The nut and weld seam at the top of a basin mixer need a bright cover that comes off by hand for service. Heights are from the spout's flat top. The seam is 38.5 mm in diameter. The nut offers an M36 x 1 external thread up to 4 mm, with a 0.7 mm end chamfer, then a hexagon 30 mm across its corners up to 9 mm. A tall cartridge raises the whole nut by 1 mm, so that its thread ends at 5 mm and its hexagon at 10 mm. The valve's turning neck, 21 mm across, comes up through the middle to 12 mm, and parts of the lever dip in there as far as 12 mm from the axis. Outside, from 8.5 mm upwards, the lever's skirt swings round the cover about 19 mm from the axis. Nothing may stand above 14 mm. It carries no load but meets splashes and cleaners. 60,000 a year.

A cone answers the two limits outside. It is 40 mm across at the foot, which hides the seam, and 32 mm at the top. At 8.5 mm up, where the skirt begins, its radius is 17.9 mm. Its height is 13 mm.

The opening is 27 mm wide, narrowing slightly to the top edge, so the neck and the dipping lever parts pass. Inside, the wall follows the cone and clears the tallest hexagon by about 0.6 mm a side.

It is die cast in zinc, which gives thin walls, just over 1 mm at the thinnest, and a good ground for chrome. The thread is turned, 5.2 mm deep. About 3.3 mm of it engages past the nut's chamfer, enough for a cover tightened by hand. The rest of the depth is for a tall cartridge: the nut is then wider than the cover's 35 mm bore up to 4.8 mm, and a thread 4.2 mm deep would stop the cover about 0.6 mm above the spout. The nearly upright band at the foot is 3.5 mm high, which keeps the wall outside the thread's end at 1.1 mm, where a 2 mm band would leave about 0.75 mm. The cover still clears the lever's skirt by about 1.1 mm.

The part in OpenSCAD (millimetres):

```openscad
// Collar.

$fn = 96;

ZINC_IN = 1.5;
COLLAR_D = 40;
COLLAR_BAND = 3.5;
COLLAR_H = 13;
COLLAR_TOP_D = 32;
COLLAR_WALL = 1.6;
COLLAR_HOLE = 27;
COLLAR_THREAD = 5.2;  // the thread has room for a nut raised 1 mm
COLLAR_BORE = 5.5;
NUT_D = 36;
NUT_PITCH = 1;
COLLAR_FILLET = 1;
eps = 0.01;

// How far a drafted wall moves over its height.
function lean(height, angle) = height * tan(angle);

// Points of an arc about c, from angle a to angle b.
function arc(c, r, a, b, steps = 16) =
    [for (i = [0:steps]) let (t = a + (b - a) * i / steps) c + r * [cos(t), sin(t)]];

roof = COLLAR_H - COLLAR_WALL;
bore = (NUT_D - NUT_PITCH) / 2;
band_r = COLLAR_D / 2 - lean(COLLAR_BAND, ZINC_IN);

// slope of the shoulder, from the horizontal
slope = atan2(COLLAR_H - COLLAR_BAND, band_r - COLLAR_TOP_D / 2);
fillet_centre = [
    COLLAR_TOP_D / 2 - COLLAR_FILLET * tan(slope / 2),
    COLLAR_H - COLLAR_FILLET
];

section = concat(
    [
        [bore, 0],
        [COLLAR_D / 2, 0],
        [band_r, COLLAR_BAND]
    ],
    arc(fillet_centre, COLLAR_FILLET, 90 - slope, 90),
    [
        [COLLAR_HOLE / 2 - 0.15, COLLAR_H],
        [COLLAR_HOLE / 2, roof],
        [COLLAR_TOP_D / 2 - 1, roof],
        [bore, COLLAR_BORE]
    ]
);

module collar() {
    difference() {
        rotate_extrude()
            polygon(section);
        translate([0, 0, -eps])
            cylinder(d = NUT_D, h = COLLAR_THREAD + eps);
    }
}

collar();
```
